Above the removable rear box of a round floor-cleaning robot, this piece closes the body's skin, and the box's latch hooks behind it. Sizes are from the body's axis and the floor, x toward the tail. The skin has a radius of 159.5 at z 67, leans in by 0.6 degrees and rounds over by 5 mm toward z 80. The shell's opening is 182.4 wide at its foot and 177.4 at z 77.4. Shell bosses with 1.7 mm pilot holes end at x 138, y ±60, z 70.4. The box slides out underneath, its top at z 66.5 and its lid at z 66.7. Its hook, 20 wide, rises to z 69 with its rear face at x 145.6, and pulls back with 8 N when the full robot is held nose up. An infrared receiver, 5 x 12 x 6, sits at x 151.5, z 68.8, and looks aft through a dark window 44.6 wide, whose back has a radius of 157.9. We need 100,000 a year; expect splashes.

The piece is a curved angle: a flat floor that the hook bears on, and an outer wall that continues the skin. I mould it in ABS. The floor is 1.8 mm thick from z 67, 0.5 above the box and 0.3 above its lid, and its inner edge has a radius of 146. The hook rises past its full thickness. The curve alone would leave the hook 0.4 mm at the middle, but only 0.06 at its ends. Mouldings of this size vary by more than 0.06, so the hook could catch under the floor and leave the box unlatched. Over the middle 22 mm the edge therefore runs straight at x 146.2, which leaves 0.6 all along the hook, for that spread and for the latch's own play.

The wall is about 3.4 mm thick at its foot. Over the window's width it steps back to 1.8, so that the window lies flush. A 20 mm notch behind the window lets the light through. It is open at the top, so the mould needs no slide. The receiver presses into a pocket 0.05 mm tight.

Two 2.2 mm screws come from below. Their heads sink 2 mm into the floor's bosses, because the box passes right under them. At the ends I leave 0.2 mm to the shell.

The part in CadQuery (millimetres):

```python
"""Rear trim."""

from math import asin, cos, radians, sin, sqrt, tan
import cadquery as cq

LIGHT = 1.8
DRAFT = 1.0
TALL_DRAFT = 0.6
LIGHT_COVE = 0.8
GRIP = 0.05
SMALL_CLEAR_D = 2.4
SMALL_HEAD_ROOM_D = 4.8
LEAD_IN = 0.4
BODY_R, DECK_Z = 160, 80
RIM_ROUND, RIM_CREST_R, RIM_FOOT_R = 5, 153.6, 149.3
TRIM_Y, TRIM_TOP_Y, TRIM_Z, TRIM_TOP_Z, TRIM_INNER_R = 91, 88.5, 67, 77.2, 146
REAR_WINDOW_Y, REAR_WINDOW_R = 22.3, 157.9
TRIM_SCREWS, TRIM_BOSS_Z = [(138, -60), (138, 60)], 70.4
HOOK_EDGE_X, HOOK_EDGE_W = 146.2, 22  # the straight part of the floor's inner edge, behind the latch's hook
BUMPER_Z = 18.4
RECEIVER_SIZE = (5, 12, 6)
REAR_RECEIVER = (151.5, 0, 68.8)
WING_X = 101


def lean(height, angle=TALL_DRAFT):
    return height * tan(radians(angle))


def skin_r(z):
    """Radius of the body's drafted side at a height."""
    return BODY_R - lean(z - BUMPER_Z)


def flared(x0, x1, half_width, z0):
    """A block from x0 to x1 whose ends lean outward from z0 up to the deck."""
    top = half_width + lean(DECK_Z - z0, DRAFT)
    return (
        cq.Workplane("YZ", origin=(x0, 0, 0))
        .polyline([(-half_width, z0), (half_width, z0), (top, DECK_Z), (-top, DECK_Z)])
        .close()
        .extrude(x1 - x0)
    )


# the rim's outer shape, with a drafted inner face, and the floor
round_z = DECK_Z - RIM_ROUND
round_x = skin_r(round_z) - RIM_ROUND / cos(radians(TALL_DRAFT))


def on_round(angle):
    return round_x + RIM_ROUND * cos(angle), round_z + RIM_ROUND * sin(angle)


round_start = radians(TALL_DRAFT)
round_end = asin((TRIM_TOP_Z - round_z) / RIM_ROUND)
inner_r = REAR_WINDOW_R - LIGHT
floor_top = TRIM_Z + LIGHT
cove_r = inner_r + 0.15 * LIGHT / (TRIM_TOP_Z - TRIM_Z)

trim = (
    cq.Workplane("XZ")
    .moveTo(TRIM_INNER_R, TRIM_Z)
    .lineTo(skin_r(TRIM_Z), TRIM_Z)
    .lineTo(*on_round(round_start))
    .threePointArc(on_round((round_start + round_end) / 2), on_round(round_end))
    .lineTo(inner_r + 0.15, TRIM_TOP_Z)
    .lineTo(cove_r, floor_top)
    .lineTo(TRIM_INNER_R, floor_top)
    .close()
    .revolve(360, (0, 0, 0), (0, 1, 0))
)
trim = (
    trim.edges("%CIRCLE")
    .filter(lambda e: abs(e.Center().z - floor_top) < 0.01 and abs(e.radius() - cove_r) < 0.01)
    .fillet(LIGHT_COVE)
)

ends = (
    cq.Sketch()
    .polygon([
        (-TRIM_Y, TRIM_Z - 1),
        (TRIM_Y, TRIM_Z - 1),
        (TRIM_TOP_Y, TRIM_TOP_Z),
        (-TRIM_TOP_Y, TRIM_TOP_Z),
        (-TRIM_Y, TRIM_Z - 1),
    ])
    .vertices(">Y")
    .fillet(3)
)
trim = trim.intersect(
    cq.Workplane("YZ", origin=(WING_X, 0, 0)).placeSketch(ends).extrude(BODY_R + 1 - WING_X)
)

# straight, so that the hook's ends clear the edge as its middle does
trim = trim.cut(
    cq.Workplane("XY", origin=(TRIM_INNER_R - 1, 0, TRIM_Z))
    .box(HOOK_EDGE_X - TRIM_INNER_R + 1, HOOK_EDGE_W, DECK_Z - TRIM_Z, centered=(False, True, False))
)

# the rear window's recess
window_h = DECK_Z - TRIM_Z
window_back = cq.Solid.makeCone(
    REAR_WINDOW_R, REAR_WINDOW_R - lean(window_h), window_h, pnt=cq.Vector(0, 0, TRIM_Z)
)
trim = trim.cut(
    flared(RIM_FOOT_R, BODY_R + 2, REAR_WINDOW_Y + 0.1, TRIM_Z).cut(cq.Workplane(obj=window_back))
)
trim = trim.cut(flared(RIM_CREST_R, BODY_R, 10, floor_top))

# a pedestal with a pocket into which the receiver is pressed
length, width = RECEIVER_SIZE[:2]
x, y, z = REAR_RECEIVER
depth = 2.5
pedestal_z = TRIM_Z + 1
pedestal_h = z + depth - pedestal_z
spread = lean(pedestal_h)
pedestal = (
    cq.Workplane("XY", origin=(x, y, pedestal_z))
    .placeSketch(
        cq.Sketch()
        .rect(length + 3 + 2 * spread, width + 3 + 2 * spread)
        .vertices()
        .fillet(1 + spread)
    )
    .extrude(pedestal_h, taper=TALL_DRAFT)
)
trim = (
    trim.union(pedestal)
    .copyWorkplane(cq.Workplane("XY", origin=REAR_RECEIVER))
    .rect(length - GRIP, width - GRIP)
    .cutBlind(depth)
)
trim = trim.edges(
    cq.selectors.BoxSelector(
        (x - length / 2 - 0.5, y - width / 2 - 0.5, z + depth - 0.1),
        (x + length / 2 + 0.5, y + width / 2 + 0.5, z + depth + 0.1),
    )
).chamfer(0.75 * LEAD_IN)

# screw bosses
boss_r, boss_h = (SMALL_HEAD_ROOM_D + 3) / 2, TRIM_BOSS_Z - TRIM_Z
boss = cq.Solid.makeCone(boss_r, boss_r - lean(boss_h, DRAFT), boss_h)
trim = trim.union(
    cq.Workplane("XY", origin=(0, 0, TRIM_Z))
    .pushPoints(TRIM_SCREWS)
    .eachpoint(lambda loc: boss.moved(loc), useLocalCoordinates=True)
)
trim = trim.cut(
    cq.Workplane("XY", origin=(0, 0, TRIM_Z))
    .pushPoints(TRIM_SCREWS)
    .circle(SMALL_HEAD_ROOM_D / 2)
    .extrude(2)
)
trim = trim.cut(
    cq.Workplane("XY", origin=(0, 0, TRIM_Z))
    .pushPoints(TRIM_SCREWS)
    .circle(SMALL_CLEAR_D / 2)
    .extrude(boss_h)
)

result = trim
```
